A robot's shoulder gear drives the next link through this part, at up to 217 N m. Heights are from the face of the output bearing's inner ring, which is 84 mm across and has eight M4 threads on a 76 mm circle. The bearing's outer ring, which must turn clear of the part, is 91 mm across from +2.5 mm and 108 mm from +5 mm. The gear's steel cup, 63 mm across, sits 1 mm below the inner ring's face on a 0.1 mm friction shim (coefficient 0.6); its 40 mm boss has eight M5 clearance holes on a 30 mm circle and four of 4.1 mm between them. A 20 mm cable tube is pressed through the centre. The next link's sleeve has its mouth at −4 mm and is 17 mm deep, 100 mm in bore, stepped to 99 mm from 11 mm down; sixteen radial M4 screws enter 6 mm down, and a 3 mm dowel hole lies on a 91 mm circle, midway between two of them. A rubber seal, 101 × 108 × 8 mm, pushed on from the sleeve's side, runs from −3 to +5 mm. Water must not pass. Yearly need: 1,000.

On the 30 mm circle the peak torque becomes 217 / 0.015 = 14.5 kN. Through the shim, eight M5 screws need 3 kN of clamp each. Four 4 mm dowels, in holes 6 mm deep, back them up, and would press on the metal with 14,500 / 4 / 24 = 151 MPa. 7075-T6 bears that with ease.

Every seat is round about one axis, so the part is turned from bar, then drilled and tapped. The disc is 13 to 14 mm thick, which gives the M5 and the sixteen radial M4 threads solid metal. The radial holes are blind and lie between two O-ring grooves.

The seal's track is 101 mm, larger than the 100 mm spigot, so the lips pass the threaded holes untouched on their way in. Hard anodising, polished on the track, resists the lips' wear.

The model, in CadQuery:

```python
"""Shoulder output flange. z = 0 lies 3 mm below the face of the bearing's inner ring, toward the next link."""

import math
import cadquery as cq

PITCH = {2: 0.4, 2.5: 0.45, 3: 0.5, 4: 0.7, 5: 0.8, 6: 1, 8: 1.25, 12: 1.75}
CLEAR = {2: 2.4, 2.5: 2.9, 3: 3.4, 4: 4.5, 5: 5.5, 6: 6.6, 8: 9}
SINK = 0.3  # a countersunk head lies this far under a round face
LEAD = 0.5  # lead-in chamfer
COUPLING_PLAY = 0.08  # comes off the diameter of the spigot that enters the next link's sleeve
DOWEL = 3
DOWEL_DEPTH = 5
BOLTS = 8  # screws in a bolt circle
STAGGER = 180 / BOLTS
GAP = 1  # between a housing and the link that it turns
BAND = 1  # sheet of the bands
BAND_SEAL_GAP = 1
SPIGOT_TAIL = 5  # beyond the band, with the inner O-ring
MOUTH_GROOVE = -1.8  # the outer O-ring, which keeps the screws and the fit dry
GROOVE_WIDTH = 2
GROOVE_DEPTH = 1.2
GROOVE_START = 1
SEAL_STEP = 1
WEB_ANGLE = 270


class Coupling:
    """A spigot in a sleeve, clocked by a dowel in its end and held by radial screws, which lie between two O-rings and under a sealed band.
    The sleeve's mouth is at z = 0, the sleeve below."""

    def __init__(self, d, spigot, width, m, screw, count):
        self.spigot, self.width, self.m = spigot, width, m
        self.angles = [(k + 0.5) * 360 / count for k in range(count)]
        self.tail, self.step = spigot - SEAL_STEP, width - 1
        self.band = d - 2 * BAND
        self.sleeve = self.band - 2 * BAND_SEAL_GAP
        self.depth = width + SPIGOT_TAIL
        self.groove = -width - GROOVE_START - GROOVE_WIDTH / 2
        wall = (self.sleeve - spigot) / 2
        self.thread = math.ceil(2 * (screw + SINK - wall + 1.5 * PITCH[m])) / 2
        self.pin_circle = spigot - 3 * DOWEL


SHOULDER_COUPLING = Coupling(d=112, spigot=100, width=12, m=4, screw=10, count=16)
JOINT_SEAL = 8
INNER_RING_FACE = 3
FLANGE_BACK = 4.5
FRICTION_SHIM = 0.1  # under the cup


class Drive:
    """One size of joint: gear and output bearing, and the heights at which its parts lie."""

    def __init__(self, coupling, tube, teeth, cup, boss_circle, boss_m, boss_pin, ring_back, dish, race, inner_circle, inner_m):
        self.coupling, self.teeth, self.dish, self.race = coupling, teeth, dish, race
        self.boss_circle, self.boss_m = boss_circle, boss_m
        self.inner_circle, self.inner_m = inner_circle, inner_m
        self.hub = tube + 1
        self.pilot = race + 7
        self.track = coupling.spigot + SEAL_STEP
        self.cup_face = ring_back - cup
        self.cup_seat = self.cup_face - FRICTION_SHIM
        self.pin, self.pin_depth = boss_pin, 1.5 * boss_pin


SHOULDER = Drive(SHOULDER_COUPLING, tube=19, teeth=63.5, cup=32, boss_circle=30, boss_m=5, boss_pin=4,
                 ring_back=34, dish=-11, race=84, inner_circle=76, inner_m=4)
CUP_PINS = 4


def outline(*corners):
    """Half section (r, z) of a round piece from its corners (diameter, z) or (diameter, z, chamfer)."""
    spots, points = [cq.Vector(c[0] / 2, c[1]) for c in corners], []
    for k, (corner, spot) in enumerate(zip(corners, spots)):
        if len(corner) > 2:
            for other in (spots[k - 1], spots[(k + 1) % len(spots)]):
                p = spot + (other - spot).normalized() * corner[2]
                points.append((p.x, p.y))
        else:
            points.append((spot.x, spot.y))
    return points


def ring(outside, inside, start, end):
    return cq.Workplane("XY", origin=(0, 0, start)).circle(outside / 2).circle(inside / 2).extrude(end - start)


def level(z):
    return cq.Workplane("XY", origin=(0, 0, z))


def drill_depth(m, thread):
    return thread + 2 * PITCH[m]


def spigot_corners(c, length, mouth=0):
    """A stepped spigot, from its end toward the sleeve's mouth."""
    tail, step = c.tail - COUPLING_PLAY, c.step - LEAD
    return [(tail, mouth - length, LEAD), (tail, mouth - (step + LEAD)), (c.spigot - COUPLING_PLAY, mouth - step)]


def grooves(c):
    """Root diameter and height of a spigot's outer and inner O-ring groove."""
    return (c.spigot - 2 * GROOVE_DEPTH, MOUTH_GROOVE), (c.tail - 2 * GROOVE_DEPTH, c.groove)


def spigot(body, c, mouth):
    """Machines the male half of a coupling: O-ring grooves, radial threads and dowel hole."""
    for root, z in grooves(c):
        body = body.cut(ring(c.spigot + 1, root, mouth + z - GROOVE_WIDTH / 2, mouth + z + GROOVE_WIDTH / 2))

    # A blind thread with its core hole
    side = cq.Workplane("YZ", origin=(c.spigot / 2, 0, mouth - c.width / 2))
    tapped = side.circle(c.m / 2).extrude(-c.thread).union(
        side.circle((c.m - PITCH[c.m]) / 2).extrude(-drill_depth(c.m, c.thread)))
    for angle in c.angles:
        body = body.cut(tapped.rotate((0, 0, 0), (0, 0, 1), angle))

    # A blind dowel hole with its pilot hole
    end = level(mouth - c.depth)
    return (
        body
        .copyWorkplane(end).polarArray(c.pin_circle / 2, WEB_ANGLE, 360, 1)
        .circle(DOWEL / 2).cutBlind(DOWEL_DEPTH)
        .copyWorkplane(end).polarArray(c.pin_circle / 2, WEB_ANGLE, 360, 1)
        .circle((DOWEL - 0.2) / 2).cutBlind(DOWEL_DEPTH + 0.5)
    )


def output_outline(s):
    c = s.coupling
    front, dish, skirt = -GAP - c.depth, c.pin_circle - DOWEL - 2, JOINT_SEAL - LEAD
    return outline((dish, front, 0.3), *spigot_corners(c, c.depth, -GAP), (c.spigot - COUPLING_PLAY, -GAP), (s.track, 0), (s.track, skirt, 0.3), (s.pilot + 1, skirt, 0.3),
                   (s.pilot + 1, FLANGE_BACK), (s.race, FLANGE_BACK, 0.3), (s.race, INNER_RING_FACE),
                   (s.teeth + 2, INNER_RING_FACE), (s.teeth + 2, s.cup_seat), (s.hub, s.cup_seat), (s.hub, s.dish, LEAD), (dish, s.dish))


s = SHOULDER

part = (
    cq.Workplane("XZ")
    .polyline(output_outline(s)).close()
    .revolve(360, (0, 0, 0), (0, 1, 0))
    # Bolt circles of the bearing's inner ring and of the cup
    .copyWorkplane(level(s.dish)).polarArray(s.inner_circle / 2, 0, 360, BOLTS)
    .circle(CLEAR[s.inner_m] / 2).cutBlind(INNER_RING_FACE - s.dish)
    .copyWorkplane(level(s.dish)).polarArray(s.boss_circle / 2, 0, 360, BOLTS)
    .circle(s.boss_m / 2).cutBlind(s.cup_seat - s.dish)
    # Cup pins, with their pilot holes
    .copyWorkplane(level(s.cup_seat)).polarArray(s.boss_circle / 2, STAGGER, 360, CUP_PINS)
    .circle(s.pin / 2).cutBlind(-s.pin_depth)
    .copyWorkplane(level(s.cup_seat)).polarArray(s.boss_circle / 2, STAGGER, 360, CUP_PINS)
    .circle((s.pin - 0.2) / 2).cutBlind(-(s.pin_depth + 0.5))
)

result = spigot(part, s.coupling, -GAP)
```
